A servo drive's cooling side needs an enclosure that lets air through and keeps fingers out (IP20). Datum: x up from the foot, d forward from the cabinet plate, z across; the drive is 160 high.

- It closes the space from z 51, where the chassis ends, out to 95 at most, between the back plate, whose face falls from d 4.3 at z 51 to d 3.5 at z 85, and the front cover at d 135.
- Fan: 60 mm, centre x 78, d 44; its screw heads reach z 81.6. It draws air in from the flank and blows it inward between nine fins, 8.35 apart from d 19, which reach z 70 beside it.
- A 60 W resistor lies under x 114 to 154, d 26 to 114.
- Both ends: tabs of the opposite cover, 1.2 thick, with windows at d 18 to 24 and 98.5 to 104.5, z 43.5 to 47, to hold on to.
- The front cover's hooks need an opening at d 129.5 to 132.3, z 64.5 to 74.5.
- M5 cabinet screws at x 5 and 155, z 79.5, need 5 mm clear all round; the key may lean outward.
- Flame-retardant; 10,000 a year.

Air, fingers and two awkward corners shape this cover. It is moulded in PC-ABS V0 with 2.5 mm walls, which puts the flank at z 85 and leaves 0.9 mm over the fan's screw heads.

Over the fan, three rings of openings are crossed by 2.4 mm spokes. The widest opening is 5.5 mm, too narrow for a finger. Two columns of 25 louvres, 1.8 mm wide, let the resistor's heat out. Slots in both end walls release the fan's air.

Each rear corner is stepped in to z 74 and is 11 mm wide at the back, enough for the screw and its clearance. The step runs out at d 95, so a leaned ball-ended key reaches the head.

Four hooks, 5.4 mm wide, catch in the tabs' windows. No screws are needed. The step passes under the cabinet screws' heads, and the front cover's hooks sit in the end walls, so the drive is unbolted and its front cover unhooked before the cover comes off for a new fan. Slides in the mould form the end walls with their vents and barbs.

The part in build123d (millimetres):

```python
"""Fan cover. x and z are the brief's; its d runs toward -y."""

from math import radians, tan
from build123d import *

HEIGHT, DEPTH, WIDTH, WALL = 160, 150, 85, 2.5
SEAM_D = 135
STRIP_HIGH = 51
PARTING_Z = 45
BACK_T = 4.5
BACK_DRAFT = 1.5
FIN_STEP = 8.35
FAN_AT = (78, 44)
LATCHES = (16, 96.5)
LEDGE_Z = 74
LEDGE_X = 11
LEDGE_D = 95
GRILLE_RINGS, GRILLE_FLAT, SPOKE_W = ((14.3, 19.8), (22.3, 25.2), (27.5, 32)), 60.6, 2.4
LOUVRE_X, LOUVRE_L, LOUVRE_W, LOUVRE_FIRST, LOUVRE_PITCH, LOUVRES = (120, 140.5), 17, 1.8, 26.8, 4, 25
FRONT_HOOKS = (14, 69.5)
HOOK_WINDOW = (129.5, 132.3)
LAP, BARB = 1.2, 0.5  # the outer leaf of a lap joint, and how far a hook catches
CUT = Mode.SUBTRACT
FRONT = Plane.XZ  # the drive's front: x, z, depth
FOOT = Plane(origin=(0, 0, 0), x_dir=(0, -1, 0), z_dir=(-1, 0, 0))  # the drive's foot: depth, z, outward
MIDDLE = Plane.YZ.offset(HEIGHT / 2)


def pads(boxes, w0, w1, draft=0, r=0, on=Plane.XY, mode=Mode.ADD):
    """Rectangles (u0, u1, v0, v1) on a plane, extruded from w0 to w1."""
    with BuildSketch(on.offset(w0)) as sketch:
        for u0, u1, v0, v1 in boxes:
            with Locations(((u0 + u1) / 2, (v0 + v1) / 2)):
                RectangleRounded(abs(u1 - u0), abs(v1 - v0), r) if r else Rectangle(abs(u1 - u0), abs(v1 - v0))
    extrude(sketch.sketch, amount=abs(w1 - w0), dir=on.z_dir * (1 if w1 > w0 else -1), taper=draft, mode=mode)


def pad(u0, u1, v0, v1, w0, w1, **how):
    pads([(u0, u1, v0, v1)], w0, w1, **how)


def brick(x0, x1, d0, d1, z0, z1, **how):
    pad(x0, x1, -d1, -d0, z0, z1, **how)


def plan(points):
    return [(x, -d) for x, d in points]


def prism(points, w0, w1, draft=0, on=Plane.XY, mode=Mode.ADD):
    with BuildSketch(on.offset(w0)) as sketch:
        with BuildLine():
            Polyline(*points, close=True)
        make_face()
    extrude(sketch.sketch, amount=abs(w1 - w0), dir=on.z_dir * (1 if w1 > w0 else -1), taper=draft, mode=mode)


def turned(profile, at=((0, 0),), on=Plane.XY, mode=Mode.ADD):
    """A profile of (radius, height), revolved about the plane's normal at each place."""
    with BuildPart(mode=Mode.PRIVATE) as one:
        with BuildSketch(Plane.XZ):
            with BuildLine():
                Polyline(*profile, close=True)
            make_face()
        revolve(axis=Axis.Z)
    add([one.part.moved(on.location * Pos(u, v)) for u, v in at], mode=mode)


def posts(at, d, w0, w1, draft=0, **how):
    turned([(0, w0), (d / 2, w0), (d / 2 - abs(w1 - w0) * tan(radians(draft)), w1), (0, w1)], at, **how)


def back_plate_face(z):
    return BACK_T - abs(z - PARTING_Z) * tan(radians(BACK_DRAFT))


def both_ends(shape, mode):
    add([shape, shape.mirror(MIDDLE)], mode=mode)


def corner_recess(points, z0, z1, lean=0, slope=0):
    """The corner that a cover leaves open for a cabinet screw, from the ledge at z0 out to z1."""
    way = 1 if z1 > z0 else -1
    with BuildPart() as recess:
        with BuildSketch(Plane(origin=(0, 0, z0), x_dir=(1, 0, way * tan(radians(slope))), z_dir=(-way * tan(radians(slope)), 0, 1))):
            with BuildLine():
                Polyline(*plan(points), close=True)
            make_face()
        extrude(amount=abs(z1 - z0), dir=(tan(radians(lean)), 0, way))
    return recess.part


def cover_room(rim, floor, recess, ledge):
    """The inside of a side cover from its rim to its floor, running out at the back and the front; it is rebated where the front cover's hooks lap."""
    way = 1 if floor > rim else -1
    with BuildPart() as room:
        brick(WALL, HEIGHT - WALL, -30, DEPTH + 20, rim, floor, draft=0.6)
        both_ends(corner_recess(recess, ledge, floor + way, lean=1), CUT)
        brick(LAP - 0.25, HEIGHT - LAP + 0.25, HOOK_WINDOW[0] - 1.5, DEPTH + 20, rim, floor - way * 2, draft=0.5)
    return room.part


def ledge_line(shift):
    """The fan cover's slanted corner wall, moved inward by shift."""
    slant = LEDGE_X / (LEDGE_D - BACK_T)
    return [(-5, -40), (shift + slant * (LEDGE_D + 40), -40), (shift - slant * 30, LEDGE_D + 30), (-5, LEDGE_D + 30)]


def fan_cover_room():
    return cover_room(STRIP_HIGH, WIDTH - WALL, ledge_line(WALL), LEDGE_Z - WALL)


def fan_cover_vents():
    """(d0, d1, z0, z1) of the openings in an end wall."""
    row = [15 + k * FIN_STEP for k in range(10)]
    low = [(6.5, 9.3, 56, 71), *[(d - 2.5, d + 2.5, 56, 71) for d in row]]
    high = [(7.5, 10, 75, 82), *[(d - 2.3, d + 2.3, 75, 82) for d in row]]
    front = [(d0, d1, z0, z1) for d0, d1 in ((97.5, 102.7), (106, 109.3), (117.5, 120.7), (124, 127.2)) for z0, z1 in ((56.5, 67.3), (70.3, 81.3))]
    return [*low, *high, *front, (*HOOK_WINDOW, FRONT_HOOKS[1] - 5, FRONT_HOOKS[1] + 5)]


def cover_blank(z0, z1):
    prism([(back_plate_face(z0) + 0.2, z0), (SEAM_D - 0.1, z0), (SEAM_D - 0.1, z1), (back_plate_face(z1) + 0.2, z1)], 0, -HEIGHT, on=FOOT)


def hook(root, catch, tip):
    """A snap hook's section: the inner leaf of a lap joint from root to tip, with its barb outward at catch."""
    way = 1 if tip > root else -1
    return [(LAP + 0.1, root), (WALL, root), (WALL - 0.15, tip), (LAP + 0.2, tip), (LAP - BARB, catch + way * 0.6), (LAP - BARB, catch), (LAP + 0.1, catch)]


with BuildPart() as part:
    cover_blank(STRIP_HIGH, WIDTH)
    both_ends(corner_recess(ledge_line(0), LEDGE_Z, WIDTH + 1, slope=1), CUT)
    add(fan_cover_room(), mode=CUT)
    with BuildPart(mode=Mode.PRIVATE) as vents:
        pads(fan_cover_vents(), 1, -LEDGE_X - WALL - 1, on=FOOT)
        posts([(113.3, 73)], 4.6, 1, -4, on=FOOT)
    both_ends(vents.part, CUT)
    with BuildSketch(Plane.XY.offset(WIDTH).shift_origin((FAN_AT[0], -FAN_AT[1], WIDTH))):
        for inner, outer in reversed(GRILLE_RINGS):
            Circle(outer)
            Circle(inner, mode=CUT)
        Rectangle(GRILLE_FLAT, GRILLE_FLAT, mode=Mode.INTERSECT)
        for angle in range(0, 180, 45):
            Rectangle(70, SPOKE_W, rotation=angle, mode=CUT)
    extrude(amount=-WALL, mode=CUT)
    with BuildSketch(Plane.XY.offset(WIDTH)):
        with Locations(*[(x, -LOUVRE_FIRST - k * LOUVRE_PITCH) for x in LOUVRE_X for k in range(LOUVRES)]):
            Rectangle(LOUVRE_L, LOUVRE_W)
    extrude(amount=-WALL, mode=CUT)
    with BuildPart(mode=Mode.PRIVATE) as hooks:
        for d in LATCHES:
            prism(hook(STRIP_HIGH, 46.9, 44), d + 2.3, d + 7.7, on=FRONT)
    both_ends(hooks.part, Mode.ADD)

result = part.part
```
